Please design the body of a gripper finger that stays parallel as its jaw swings. Datum: the knuckle pin, 4 mm in diameter, in a jaw fork 20.5 mm wide.

A 3 mm thick guide link runs on the middle plane. Its 3 mm pin, 16 mm long, lies 25 mm forward and 5 mm inward of the knuckle, and the link leaves it backward and inward at 0 to 44°. Beside the link, 1.6 mm from the middle plane, two steel plates 1.5 mm thick and 8.4 mm wide join both pins and take the link's pull. An aluminium tip with a shank 9 mm wide and 5 mm thick has its gripping side 26.9 mm inward. An M3 screw holds it, 25 mm forward.

The tip is loaded with 160 N, 44 mm forward. Hands and sweat touch it. Two a gripper, 48 a year.

With the steel plates taking the pull between the pins, the body only has to stop the tip from turning. The guide pin then bears 160 × 44 / 25 = 280 N on 9.5 mm of plastic, about 10 MPa. Solid ASA carries that, and at 48 a year it is printed, not moulded.

It is built up across its width, so every layer holds the full side view and the load doesn't pull layers apart.

The body is 20 mm wide, with 0.25 mm to each side of the fork. A 3.5 mm slot gives the link its 44° of swing. Two 1.8 mm slots beside it take the plates and open toward the rear, so the plates slide in before the pins.

The tip's shank lies in a groove 9.2 mm wide, which keeps it from twisting on its single screw. Above the groove a 4 mm hole, 7 mm deep, takes a melted-in M3 insert. Most outside edges are rounded at 1.8 mm.

The part in CadQuery (millimetres):

```python
"""Finger."""

import math
import cadquery as cq

JAW_PIVOT, JAW_LENGTH, JAW_SHUT, OPENING = (-4, 20), 80, 6, 95
JAW_WIDE = math.degrees(math.asin(math.sin(math.radians(JAW_SHUT)) + OPENING / 2 / JAW_LENGTH))


def polar(r, degrees):
    return r * math.cos(math.radians(degrees)), r * math.sin(math.radians(degrees))


def outline(plane, corners):
    """A closed wire on a workplane from corners (x, y) or (x, y, radius)."""
    points, path = [cq.Vector(c[0], c[1]) for c in corners], []
    for k, (corner, p) in enumerate(zip(corners, points)):
        a, b = (points[k - 1] - p).normalized(), (points[(k + 1) % len(points)] - p).normalized()
        if len(corner) > 2:
            half = math.acos(a.dot(b)) / 2
            leg = corner[2] / math.tan(half)
            path.append((p + a * leg, p + (a + b).normalized() * (corner[2] * (1 / math.sin(half) - 1)), p + b * leg))
        else:
            path.append((p,))
    wire = plane.moveTo(path[-1][-1].x, path[-1][-1].y)
    for c in path:
        wire = wire.lineTo(c[0].x, c[0].y)
        if len(c) > 1:
            wire = wire.threePointArc(c[1], c[2])
    return wire.close()


GUIDE = (25, -5)  # from a jaw's pivots to those of its guide link
FINGER_HALF = 10
PAD_T, TIP_T, TIP_SCREW, TIP_SHANK, FINGER_END, GUIDE_T, FINGER_FALL = 1.5, 5, 25, (19, 4.5), 34.2, 3, 6
PAD_FACE = -JAW_PIVOT[1] - JAW_LENGTH * math.sin(math.radians(JAW_SHUT))
TIP_FACE = PAD_FACE + PAD_T
BRACE_T = 1.5
BRACE_LOW = GUIDE_T / 2 + 0.1

finger = (
    outline(
        cq.Workplane("XY"),
        [(-7.5, 9.5, 7.3), (-7.5, -6, 6), (7, -13, 10), (15, TIP_FACE, 2), (38, TIP_FACE, 2), (33, 0, 7)],
    )
    .extrude(FINGER_HALF, both=True)
    .faces("|Z")
    .edges()
    .fillet(1.8)
)

# the finger narrows towards its end
lean = cq.Plane(origin=(0, 0, 0), xDir=(*polar(1, 12), 0), normal=(*polar(1, 12 - 90), 0))
finger = finger.intersect(
    outline(
        cq.Workplane(lean).workplane(offset=-25),
        [(-20, 12), (0, 12), (29.5, 9.3, 9), (29.5, -9.3, 9), (0, -12), (-20, -12)],
    ).extrude(70)
)


# the slot in which the guide link swings
def reach(along, angle, side):
    (ax, ay), (bx, by) = polar(along, 180 + angle), polar(3, angle + side * 90)
    return GUIDE[0] + ax + bx, GUIDE[1] + ay + by


low_angle = JAW_SHUT - FINGER_FALL
corners = [reach(0, low_angle, 1), reach(45, low_angle, 1), reach(45, JAW_WIDE, -1), reach(0, JAW_WIDE, -1)]
finger = finger.cut(cq.Workplane("XY").polyline(corners).close().extrude(GUIDE_T / 2 + 0.25, both=True))
finger = finger.cut(cq.Workplane("XY").center(*GUIDE).circle(7.4 / 2).extrude(GUIDE_T / 2 + 0.25, both=True))

# the slots for the braces
mouth = polar(45, 180 + JAW_WIDE)
brace_way = (
    cq.Workplane("XY")
    .workplane(offset=BRACE_LOW - 0.15)
    .polyline([(0, 0), mouth, (mouth[0] + GUIDE[0], mouth[1] + GUIDE[1]), GUIDE])
    .close()
    .offset2D(4.5)
    .extrude(BRACE_T + 0.3)
)
finger = finger.cut(brace_way).cut(brace_way.mirror("XY"))

# the seat of the tip
finger = finger.cut(
    cq.Workplane("XY")
    .box(40 - TIP_SHANK[0] + 0.2, TIP_FACE + TIP_T + 35, 2 * (TIP_SHANK[1] + 0.1), centered=(False, False, True))
    .translate((TIP_SHANK[0] - 0.2, -35, 0))
)
finger = finger.cut(
    outline(
        cq.Workplane("XY"),
        [(29, -35), (29, TIP_FACE + TIP_T), (FINGER_END, TIP_FACE + TIP_T, 0.8), (FINGER_END, 0), (40, 0), (40, -35)],
    ).extrude(12, both=True)
)

# the pivot holes and the hole for the tip's insert
finger = finger.cut(cq.Workplane("XY").circle(4.1 / 2).extrude(FINGER_HALF + 0.3, both=True))
finger = finger.cut(cq.Workplane("XY").center(*GUIDE).circle(3.05 / 2).extrude(FINGER_HALF + 0.3, both=True))
finger = finger.cut(
    cq.Workplane("XZ", origin=(TIP_SCREW, TIP_FACE + TIP_T + 7, 0)).circle(4 / 2).extrude(7 + 0.3)
)

result = finger
```
